The drone's power converter sheds its heat through a finned sink on the body's left wall. Design the cover that guides the air and carries the fan.

Datum: the wall's outer face at the sink's centre; y level along the wall, to the left as seen from outside, z up, depth outward.

- Sink: plate 70 (y) x 60 (z), 3 deep. Its level fins reach to depth 24, are 40 mm long in y and open at both ends.
- Fan: 35 mm square, on the outside, blowing away from the body. It has four 2.9 mm tapping screws at 29 mm pitch, which reach 5 mm past its seat. Its lead comes back in under its frame, through a grommet for a 6 mm hole in 1.5 mm. It goes on into the body through an upright slot in the wall, 7 x 4.3 mm, at y = -37.35, z = 15.
- Wall: six 2.2 mm screws, driven from outside, at y = ±40.5 and z = 0, ±28.5.

All the air should pass between the fins, and rain should stay out. The propellers and the body leave 90 x 70 mm, 45 deep, not counting the fan. 200 a year.

Ribs, ducts and bosses inside a thin box would need a costly mould for 200 a year, so this is printed in PA12 powder and painted red.

The box is 82 x 64 mm and 31.5 deep, with 1.5 mm walls, on a flange 87 mm wide. Six scallops let a driver reach the wall screws.

Air comes in from below, where rain doesn't fall: three slots of 25 x 4 mm on each side, all beyond the fins' ends. It could still slip over the fins' tips to the fan. Two inner ribs, in line with the fins' ends, reach to 0.4 mm from the tips and close that way. One is notched for the fan's lead.

The fan sits over a 32 mm opening. Behind each of its screws a boss 4.5 mm high makes a hole 6 mm deep with the wall, of which the screw takes 5, and stays 1.5 mm off the fins. The sides have raised panels.

The upright sides have no vents, for wind drives the rain against them and the fan would suck it through. A row of 24 holes of 1.6 mm along the flange would add only 48 mm² to the 579 mm² of the slots below, and six of them would lie right beside the lead's slot into the body.

The model, in CadQuery:

```python
"""Converter hood. The red cover; x = 0 is the body's wall, and the depth runs outward along -x."""

import math
import cadquery as cq

PASS = 2.4
POWER_SINK_BASE = 3
POWER_FIN_H = 21
POWER_FIN_L = 40
HOOD, HOOD_WALL, HOOD_FLANGE_W, SCALLOP_R = (31.5, 82, 64), 1.5, 87, 3.4
HOOD_PITCH, HOOD_PANEL = 28.5, (22.5, 21, 0.7)  # of its screws, and of the raised panels between them
HOOD_SCREWS = [(y * 40.5, z * HOOD_PITCH) for y in (-1, 1) for z in (-1, 0, 1)]
HOOD_SLOT, HOOD_SLOT_YS = (25, 4), (22.5, 27.7, 32.9)
SHROUD_T, SHROUD_GAP = 1.2, 0.4  # two ribs close the room over the fins' tips, so that all air runs between the fins
FAN = 35
FAN_PITCH = 29
FAN_PILOT = 2.3
FAN_BOSS = (6.5, 4.5)
FAN_GROMMET, FAN_LEAD_Z = (6, HOOD_WALL, 2.5, 9, 1), -22.3  # hole, which passes the fan's plug, wall, bore and lips; it lies under the fan's frame


def block(xs, ys, zs):
    size = [abs(b - a) for a, b in (xs, ys, zs)]
    return cq.Workplane("XY").box(*size, centered=False).translate((min(xs), min(ys), min(zs)))


def both(size):
    return (-size / 2, size / 2)


def hood_core(inset, depth):
    r = SCALLOP_R + inset
    corners = [(y, math.copysign(HOOD[2] / 2, z)) for y, z in HOOD_SCREWS if z]
    plane = cq.Workplane("YZ")
    return (
        plane.rect(HOOD[1] - 2 * inset, HOOD[2] - 2 * inset).extrude(-depth)
        .cut(cq.Workplane("YZ").pushPoints(HOOD_SCREWS).circle(r).extrude(-depth))
        .cut(cq.Workplane("YZ").pushPoints(corners).rect(2 * r, HOOD[2] - 2 * HOOD_PITCH).extrude(-depth))
    )


deep, half_y, half_z, shroud_x = HOOD[0], HOOD[1] / 2, HOOD[2] / 2, -POWER_SINK_BASE - POWER_FIN_H - SHROUD_GAP

side_view = block((-deep, 0), both(2 * HOOD_FLANGE_W), both(HOOD[2])).edges("|Y and <X").fillet(2)
flange = cq.Workplane("YZ").rect(HOOD_FLANGE_W, HOOD[2]).extrude(-HOOD_WALL).edges("|X").fillet(3)
hood = hood_core(0, deep).intersect(side_view).union(flange)

for side in (-1, 1):
    panels = (
        cq.Workplane("XZ", origin=(-deep / 2 - 0.5, side * half_y, 0))
        .rarray(1, HOOD_PITCH, 1, 2)
        .rect(HOOD_PANEL[0], HOOD_PANEL[1])
        .extrude(-side * HOOD_PANEL[2])
        .edges("|Y")
        .fillet(1.5)
    )
    hood = hood.union(panels)

hood = hood.cut(hood_core(HOOD_WALL, deep - HOOD_WALL))

# air inlets, only beyond the fins' ends; the upright sides stay closed to the rain
slots = (
    cq.Workplane("XY", origin=(-deep / 2, 0, -half_z))
    .pushPoints([(0, side * y) for side in (-1, 1) for y in HOOD_SLOT_YS])
    .slot2D(*HOOD_SLOT)
    .extrude(HOOD_WALL)
)
hood = hood.cut(slots)
hood = hood.cut(block((-deep, -HOOD_WALL), (-0.6, 0.6), (half_z - 0.4, half_z)))  # the seam across the top

for side in (-1, 1):
    hood = hood.union(
        block(
            (HOOD_WALL - deep, shroud_x),
            (side * POWER_FIN_L / 2, side * (POWER_FIN_L / 2 - SHROUD_T)),
            both(HOOD[2] - HOOD_WALL),
        )
    )
hood = hood.cut(
    block(
        (shroud_x - 3, shroud_x),
        (-POWER_FIN_L / 2, SHROUD_T - POWER_FIN_L / 2),
        [FAN_LEAD_Z + z for z in both(4)],
    )
)  # notch for the fan's lead

front = cq.Workplane("YZ", origin=(-deep, 0, 0))
fan_bosses = (
    front.workplane(offset=HOOD_WALL)
    .rect(FAN_PITCH, FAN_PITCH, forConstruction=True)
    .vertices()
    .circle(FAN_BOSS[0] / 2)
    .extrude(FAN_BOSS[1])
)
fan_pilots = (
    cq.Workplane("YZ", origin=(-deep, 0, 0))
    .rect(FAN_PITCH, FAN_PITCH, forConstruction=True)
    .vertices()
    .circle(FAN_PILOT / 2)
    .extrude(HOOD_WALL + FAN_BOSS[1])
)
lead_hole = cq.Workplane("YZ", origin=(-deep, 0, FAN_LEAD_Z)).circle(FAN_GROMMET[0] / 2).extrude(HOOD_WALL)
fan_hole = cq.Workplane("YZ", origin=(-deep, 0, 0)).circle((FAN - 3) / 2).extrude(HOOD_WALL)
screw_holes = cq.Workplane("YZ").pushPoints(HOOD_SCREWS).circle(PASS / 2).extrude(-HOOD_WALL)

result = hood.cut(lead_hole).union(fan_bosses).cut(fan_pilots).cut(fan_hole).cut(screw_holes)
```
